Cables cross a robot's elbow through a motor shaft that spins at up to 5,100 rpm. We need a fixed tube that keeps them off it.

Taking the tube's fixed end as zero: a flange with a 39.91 mm bore grips it from 0 to 8. The spinning shaft, bore 42 mm, surrounds it from 10 to 196. A plastic bush, bore 40.15 mm, supports it from 197 to 202; the joint turns the tube in this bush through ±147°. Beyond the bush there is room to 206.5. The tube is pushed in blind from the flange end, through the shaft and into the bush.

The cable bundle is about 30 mm across when loose, and the grommets at both mouths have 36 mm bores. It may push sideways with 50 N. There may be traces of oil. 300 a year.

The tube must be thin, straight and smooth: it has 42 mm outside it and cables inside. I turn it from stainless 304, which won't rust in the bush or shed scale onto the cables.

The outside is 39.95 mm. That gives a 0.04 mm press in the flange, 0.2 mm of play in the bush and 1.0 mm all round inside the spinning shaft. The bore is 37 mm, a little wider than the grommets, so the cables touch rubber at the mouths before they touch a metal edge.

The wall is then just under 1.5 mm. With 0.1 mm of play all round in the bush, the flange holds it alone at first. 50 N halfway along the 189 mm between them then bends it about 0.002 mm there and 0.005 mm at the bush, so it can't reach the shaft.

It is 206 mm long. The last 4 mm taper by 1 mm in radius, which finds the way through the shaft and into the bush; the full diameter ends at 202, so the whole bush stays in use. The fixed end has small chamfers for pressing.

The part in CadQuery (millimetres):

```python
"""J2 sleeve. Its fixed end is z = 0 and it runs toward -z, so the brief's 202 is z = -202."""

import cadquery as cq

J2 = dict(length=42, stack=33)  # size 32 silk-hat unit, in oil for its 5100 rpm
STACK_START, STACK_TO_SHIELD = 37, 20  # the slack of the stator's leads lies behind the end winding
SHIELD_T = 15
BRAKE_T = 22
ENCODER_T = 12
SLEEVE_D = 40
SLEEVE_BORE = 37
SLEEVE_SEAT = 9
SLEEVE_CONE = (1, 4)
SLEEVE_R = (SLEEVE_D - 0.05) / 2
GUIDE_T = 12


def shield_z(j):
    return -STACK_START - j["stack"] - STACK_TO_SHIELD


def sleeve_length(j):
    return j["length"] + SLEEVE_SEAT - shield_z(j) + SHIELD_T + BRAKE_T + ENCODER_T + GUIDE_T + SLEEVE_CONE[1]


def sleeve_profile(j):
    """The cone at its free end leads it through the rotor shaft and into the bush."""
    bore, end = SLEEVE_BORE / 2, -sleeve_length(j)
    return [(bore, end), (SLEEVE_R - SLEEVE_CONE[0], end), (SLEEVE_R, end + SLEEVE_CONE[1]), (SLEEVE_R, 0), (bore, 0)]


j = J2

tube = (
    cq.Workplane("XZ")
    .polyline(sleeve_profile(j))
    .close()
    .revolve(360, (0, 0), (0, 1))
    .faces(">Z")
    .edges()
    .chamfer(0.4)
)

result = tube
```
